This panel covers a quarter of the cylindrical hull of an undersea vehicle, behind its payload bay. The same piece serves at the upper port side and, turned half round the hull's axis, at the lower starboard side. We need six a year.

The outside radius is 700. Take y = 0 at the middle of the first frame, and angles from the top. Three aluminium frames of outside radius 690 stand at y = 0, 930 and 1,510. Their M6 threads lie at y = 16, 914 and 1,494, at 9, 32, 55 and 74°. Neighbouring skin meets ours on the lines y = 0, y = 1,510, 0° and 90°. A sonar window takes the strip from 80.5 to 90°, as far as y = 1,310. A lifting eye with a 105 mm base seats under the skin at 0°, y = 993.5, and must be fitted from outside.

Water stands on both sides. The skin goes from 4 °C in the sea to 55 °C on deck, and is fitted at about 20 °C.

The panel bends one way only, so it can start as flat sheet. I rout 10 mm ABS to its outline, countersink it and roll it hot over a form; six a year would not repay a mould. A laser would melt the edges of so thick a sheet, give off hydrogen cyanide and leave the countersinks still to cut. The inside corners are drawn sharp but keep a radius of 3 mm from a 6 mm cutter, which still clears the window's corner by 1.6 mm. ABS doesn't corrode and is stiff enough where no pressure acts.

Its weakness is growth, about 0.09 mm per metre and degree. The middle row of four countersunk screws holds it fast. The first row is 898 mm away, and there it grows 898 × 0.00009 × 35 = 2.8 mm when hot and shrinks 1.3 mm when cold. The two outer rows therefore have countersunk slots with 5 mm of travel, split 3.5 and 1.5 mm. Both ends stand 3 mm back from their joint lines, and the long edges 1 mm.

A step clears the sonar window. Half of a 150 mm square opening is cut in the top edge for the lifting eye, and the next panel has the other half. On the lower copy the same notch drains the hull.

CAD program (build123d, mm):

```python
"""Aft panel.

y runs aft along the hull's axis from the vehicle's nose, so the middle of the first frame, y = 0 in the brief, is at F4 = 3490 here. x points to port and z up; angles count from the top toward port.
"""

import math
from collections import namedtuple
from build123d import *

HULL_R = 700
SKIN, SPUN = 10, 4.76
SKIN_IN = HULL_R - SKIN
SEAM, GROWTH, SLIDE = 2, 2, (-1.5, 3.5)  # a panel is fast at one row of screws and slides in slots at the others, from 2 to 60 C; a sliding end stands back by its growth
F1, F2, F3, F4, F5, F6 = 780, 1740, 2670, 3490, 4420, 5000  # middles of the frames
BAY_Y = (F3 + F4) / 2
SHOULDER = 2  # slope at which nose and tail leave the body, so that they slip off their mandrels
NOSE_ARCS = [(2000, 3), (300, 5), (400, 8), (900, 11), (2000, 14), (3400, 17), (1700, 21), (560, 28), (280, 36), (200, 45), (240, 54), (380, 62), (620, 69), (920, 76), (1100, 83), (None, 90)]
TAIL_ARCS = [(2000, 3), (6400, 4.5), (4400, 6), (3500, 8), (3000, 10), (2900, 12), (2850, 14), (2950, 16), (2900, 18), (2800, 20), (2850, 22), (2750, 24), (2800, 26), (2700, 28), (2750, 30), (2850, 32), (2900, 34), (3000, 36), (2900, 39)]
FLANK_FROM, FLANK_TO, FLANK_HALF = 1485, 4800, 9.5  # the sonar window: stations, and half its angle
QUARTER_SCREWS = (9, 32, 55, 74)  # flush screws of a quarter panel
WINDOW_SCREWS = (83.5, 96.5)
HAND_HOLE = (5, 27, 2715, 2865)  # angles and stations of the opening over the charging and data sockets; the hull's air leaves by it too
STOP_HOLE = (5, 14, BAY_Y - 55, BAY_Y + 55)  # over the ring of the stop key, which lies above the water afloat
TOW_Y, TOW_WELL = 930, (210, 100)  # the tow eye lies flat either way in a well of the foredeck
DROP_HOLE = 290
BOW_LIMBER = (1655, 100, 290)
BLADE_Y = 1230
BLADE_SLOT = (BLADE_Y + 125, 240, 20)
FRAME_T = 50.8
ROW = 16
YOKE_T = 76.2
LIFT_HOLE = 150
LIFT_Y = (F2 - (FRAME_T + YOKE_T) / 2, F5 + (FRAME_T + YOKE_T) / 2)
TUNNEL_OFF = 218
PANEL_HOLE = 321
TANK_Y = [frame + TUNNEL_OFF + 404 for frame in (F1, F6)]
DOOR_EDGE = 153.4
DOOR_GAP = 1.1
DOOR_SCREWS = (159, 167, 175)
ARM_Y = 310
PITCH = {3: 0.5, 4: 0.7, 5: 0.8, 6: 1, 8: 1.25, 10: 1.5, 12: 1.75, 16: 2, 20: 1.5, 32: 1.5}  # M20 and M32 are the connectors' fine threads
CLEAR = {3: 3.4, 4: 4.5, 5: 5.5, 6: 6.6, 8: 9, 10: 11, 12: 13.5, 16: 17.5}
HEAD = {3: 5.5, 4: 7, 5: 8.5, 6: 10, 8: 13, 10: 16, 12: 18, 16: 24}
FLUSH = 0.2  # countersunk heads lie this far under the face
DOWN = (Align.CENTER, Align.CENTER, Align.MAX)


def sin(angle):
    return math.sin(math.radians(angle))


def cos(angle):
    return math.cos(math.radians(angle))


def radial(y, angle, r=0):
    """A place that faces outward: its z points away from the hull's axis, its y aft."""
    return Rot(0, angle, 0) * Pos(0, y, r)


Arc = namedtuple("Arc", "y r radius start end way")


def meridian(y, arcs, way):
    r, start, out = HULL_R, SHOULDER, []
    for radius, end in arcs:
        radius = radius or r / cos(start)
        out.append(Arc(y - way * radius * sin(start), r - radius * cos(start), radius, start, end, way))
        y, r, start = out[-1].y + way * radius * sin(end), out[-1].r + radius * cos(end), end
    return out


NOSE, TAIL = meridian(F1, NOSE_ARCS, -1), meridian(F6, TAIL_ARCS, 1)


def slope_on(arc, y, inset):
    return math.degrees(math.asin(max(-1, min(1, arc.way * (y - arc.y) / (arc.radius - inset)))))


def station(y, inset=0):
    """Radius and slope of the hull at y, or of a surface that lies inset under it."""
    if F1 <= y <= F6:
        return HULL_R - inset, 0
    arcs = NOSE if y < F1 else TAIL
    arc = next((a for a in arcs if slope_on(a, y, inset) <= a.end), arcs[-1])
    slope = slope_on(arc, y, inset)
    return arc.r + (arc.radius - inset) * cos(slope), arc.way * slope


def on_skin(y, angle):
    r, slope = station(y)
    return radial(y, angle, r) * Rot(-slope, 0, 0)


Bore = namedtuple("Bore", "at kind d depth sink", defaults=(0,))


def countersunk(places, m, depth, lip=0):
    return [Bore(p, "countersunk", m, depth, lip) for p in places]


def core_d(m):
    return round(m - PITCH[m] + 0.01, 1)


def sink_d(m):
    return 2.24 * m + 2 * FLUSH


def recess_d(m):
    return math.ceil(HEAD[m] + 1)


def drill(bores):
    for kind, d, depth, sink in dict.fromkeys(b[1:] for b in bores):
        with BuildPart(mode=Mode.PRIVATE) as tool:
            Cylinder((CLEAR[d] if kind.startswith("counter") else d) / 2, depth, align=DOWN)
            if kind == "blind":
                Cylinder(core_d(d) / 2, depth + 2 * PITCH[d], align=DOWN)
            if kind == "counterbored":
                Cylinder(recess_d(d) / 2, sink, align=DOWN)
            if kind == "countersunk":
                with Locations((0, 0, 0.5)):
                    Cone(1, sink_d(d) / 2 + 0.5, sink_d(d) / 2 - 0.5, align=DOWN)
                if sink:
                    Cylinder(sink_d(d) / 2 - sink, 2 * depth, mode=Mode.INTERSECT)
        with Locations(*[b.at for b in bores if b[1:] == (kind, d, depth, sink)]):
            add(tool.part, mode=Mode.SUBTRACT)


def skin_screws(rows, angles, lip=0):
    return [b for y in rows for b in countersunk([on_skin(y, a) for a in angles], 6, (SKIN if F1 < y < F6 else SPUN) + 1, lip)]


Panel = namedtuple("Panel", "y0 y1 a0 a1 rows fast screws corner mouth notches holes", defaults=(None, None, (), ()))
EDGE = math.degrees(SEAM / 2 / HULL_R)
BOW_ROWS, BAY_ROWS, AFT_ROWS = (F1 + ROW, F2 + ROW, F3 - ROW), (F3 + ROW, F4 - ROW), (F4 + ROW, F5 - ROW, F6 - ROW)
BOW_NOTCHES = ((TOW_Y, *TOW_WELL), BLADE_SLOT, (LIFT_Y[0], LIFT_HOLE, LIFT_HOLE))
BELLY_NOTCHES = ((TANK_Y[0], DROP_HOLE, DROP_HOLE), BOW_LIMBER)
AFT_NOTCHES = ((LIFT_Y[1], LIFT_HOLE, LIFT_HOLE),)  # in the belly it drains the hull on both sides of the keel
LEFT_SCREWS = [-a for a in QUARTER_SCREWS]
PANELS = {
    "bow_panel": Panel(F1, F3, 0, -90, BOW_ROWS, 1, LEFT_SCREWS, (FLANK_FROM, F3), None, BOW_NOTCHES),
    "bow_mouth_panel": Panel(F1, F3, 0, 90, BOW_ROWS, 1, QUARTER_SCREWS, (FLANK_FROM, F3), F1 + TUNNEL_OFF, BOW_NOTCHES),
    "belly_panel": Panel(F1, F3, 0, -90, BOW_ROWS, 1, LEFT_SCREWS, (FLANK_FROM, F3), None, BELLY_NOTCHES),
    "belly_mouth_panel": Panel(F1, F3, 0, 90, BOW_ROWS, 1, QUARTER_SCREWS, (FLANK_FROM, F3), F1 + TUNNEL_OFF, BELLY_NOTCHES),
    "aft_panel": Panel(F4, F6, 0, 90, AFT_ROWS, 1, QUARTER_SCREWS, (F4, FLANK_TO), None, AFT_NOTCHES),
    "aft_mouth_panel": Panel(F4, F6, 0, -90, AFT_ROWS, 1, LEFT_SCREWS, (F4, FLANK_TO), F6 - TUNNEL_OFF, AFT_NOTCHES),
    "bay_top_panel": Panel(F3, F4, FLANK_HALF - 90, 90 - FLANK_HALF, BAY_ROWS, 0, [*QUARTER_SCREWS, *LEFT_SCREWS], holes=(HAND_HOLE, STOP_HOLE)),
    "bay_side_panel": Panel(F3, F4, 90 + FLANK_HALF, DOOR_EDGE - DOOR_GAP + 2 * EDGE, BAY_ROWS, 0, [180 - a for a in QUARTER_SCREWS[1:]]),
    "bow_window": Panel(FLANK_FROM, F4, 90 - FLANK_HALF, 90 + FLANK_HALF, (*BOW_ROWS[1:], BAY_ROWS[1]), 1, WINDOW_SCREWS),
    "aft_window": Panel(F4, FLANK_TO, 90 - FLANK_HALF, 90 + FLANK_HALF, AFT_ROWS[:2], 1, WINDOW_SCREWS),
    "door": Panel(F3 + SEAM, F4 - SEAM, DOOR_EDGE, 180 - EDGE, (BAY_Y - ARM_Y, BAY_Y + ARM_Y), 0, DOOR_SCREWS),
}
NEUTRAL = HULL_R - SKIN / 2


def panel_slots(p):
    """The middles of a panel's countersunk slots."""
    fast = p.rows[p.fast]
    return [on_skin(y + math.copysign(sum(SLIDE) / 2, fast - y), a) for y in p.rows if y != fast for a in p.screws]


def slot_outline(width):
    with BuildSketch() as outline:
        SlotCenterToCenter(SLIDE[1] - SLIDE[0], width, rotation=90)
    return outline.sketch


def panel_outline(p):
    """A panel's corners as (angle, station), less half a seam all round and the growth of a sliding end."""
    way = 1 if p.a1 > p.a0 else -1
    a0, a1 = p.a0 + way * EDGE, p.a1 - way * EDGE
    y0, y1 = p.y0 + SEAM / 2 + GROWTH * (p.fast > 0), p.y1 - SEAM / 2 - GROWTH * (p.fast < len(p.rows) - 1)
    corners = [(a0, y0)]
    for y, length, width in p.notches:
        deep = way * math.degrees(width / 2 / NEUTRAL)
        corners += [(a0, y - length / 2), (deep, y - length / 2), (deep, y + length / 2), (a0, y + length / 2)]
    if not p.corner:
        return corners + [(a0, y1), (a1, y1), (a1, y0)]
    inner = a1 - way * FLANK_HALF
    if p.corner[1] == p.y1:
        return corners + [(a0, y1), (inner, y1), (inner, p.corner[0] - SEAM / 2), (a1, p.corner[0] - SEAM / 2), (a1, y0)]
    return corners + [(a0, y1), (a1, y1), (a1, p.corner[1] + SEAM / 2), (inner, p.corner[1] + SEAM / 2), (inner, y0)]


def wall_strip(a0, a1, y0, y1, extra=0):
    with BuildPart() as strip:
        with BuildSketch(Plane(radial(0, min(a0, a1)) * Rot(0, -90, 0))):
            with Locations((NEUTRAL, (y0 + y1) / 2)):
                Rectangle(SKIN + extra, abs(y1 - y0))
        revolve(axis=Axis.Y, revolution_arc=abs(a1 - a0))
    return strip.part


p = PANELS["aft_panel"]

angles, stations = zip(*panel_outline(p))
way = 1 if p.a1 > p.a0 else -1
with BuildPart() as slot:
    extrude(slot_outline(CLEAR[6]), -SKIN - 1)
    extrude(Pos(0, 0, 0.5) * slot_outline(sink_d(6) + 1), -5, taper=45)
with BuildPart() as skin:
    add(wall_strip(min(angles), max(angles), min(stations), max(stations)))
    for y, length, width in p.notches:
        add(wall_strip(-way, way * math.degrees(width / 2 / NEUTRAL), y - length / 2, y + length / 2, 2), mode=Mode.SUBTRACT)
    if p.corner:
        add(wall_strip(p.a1 - way * (FLANK_HALF + EDGE), p.a1, p.corner[0] - SEAM / 2, p.corner[1] + SEAM / 2, 2), mode=Mode.SUBTRACT)
    if p.mouth:  # round in the flat sheet
        for height in (SKIN_IN - 40, HULL_R + 5):
            with BuildSketch(Plane(radial(p.mouth, way * 45, height))):
                with BuildLine():
                    Spline([(height * math.tan(PANEL_HOLE / 2 * cos(a) / NEUTRAL), PANEL_HOLE / 2 * sin(a)) for a in range(0, 360, 15)], periodic=True)
                make_face()
        loft(mode=Mode.SUBTRACT)
    for hole in p.holes:
        add(wall_strip(*hole, 2), mode=Mode.SUBTRACT)
    drill(skin_screws([p.rows[p.fast]], p.screws))
    with Locations(*panel_slots(p)):
        add(slot.part, mode=Mode.SUBTRACT)

result = skin.part
```
